A bridge runs on four wheels, each held from one side only. Please design the axle. Datum is the outer face of the first bearing; sizes run inward. Two ball bearings, 15 x 32 x 9, sit side by side from 0 to 18, and their inner rings stand still. A loose ring fills 18 to 23.5. From 23.5 to 43.5 comes a steel block with a reamed 15 bore, which carries everything. In front of the bearings the wheel has a lip 2.5 thick with a 27 opening, which turns.

The worst wheel load is 1.8 kN, acting at 9.5. The inner rings must be clamped so that they can't creep. During assembly the outer end can be reached only from straight ahead. 120 a year, in a dusty shop.

The axle is a stub that sticks out of its block. The load acts 23.5 − 9.5 = 14 mm from the support, so it bends with 25 N m. A 15 mm shank has 331 mm³, which gives 76 MPa, an easy stress for C45.

One nut should clamp everything. A head of 20 x 4 bears on the inner ring and clears the turning lip by 3.5 all round. The M12 thread begins at 43.5, exactly at the block's rear face, so a lock nut pulls head, rings, spacer and block into one stack. The shank ends at 39.5, and a 9.4 undercut of 4 gives the threading tool its run-out inside the bore.

A slot 2.5 wide in the head takes a screwdriver from straight ahead while the nut goes on. Everything but the slot is turned from bar in one chucking.

The model, in OpenSCAD:

```openscad
// Axle.

$fn = 96;
eps = 0.01;

WHEEL_BEARING = [15, 32, 9];
AXLE_HEAD = [20, 4];
AXLE_THREAD_L = 18;
SPACER_L = 5.5;
AXLE_BLOCK = [20, 50, 50];
AXLE_RELIEF = [9.4, 4];
AXLE_SLOT = [2.5, 2];
AXLE_L = 2 * WHEEL_BEARING[2] + SPACER_L + AXLE_BLOCK[0] - 4;

head = AXLE_HEAD[0];
head_t = AXLE_HEAD[1];
relief = AXLE_RELIEF[0];
relief_l = AXLE_RELIEF[1];
r = WHEEL_BEARING[0] / 2;
end = AXLE_L + relief_l + AXLE_THREAD_L;

module axle() {
    difference() {
        rotate_extrude()
            polygon([
                [0, -head_t], [head / 2, -head_t], [head / 2, 0],
                [r, 0], [r, AXLE_L - 0.5], [r - 0.5, AXLE_L],
                [relief / 2, AXLE_L], [relief / 2, AXLE_L + relief_l],
                [6, AXLE_L + relief_l], [6, end - 1.2], [4.8, end], [0, end]
            ]);

        // holds it while the lock nut goes on
        translate([-(head + 2) / 2, -AXLE_SLOT[0] / 2, -head_t - eps])
            cube([head + 2, AXLE_SLOT[0], AXLE_SLOT[1] + eps]);
    }
}

axle();
```
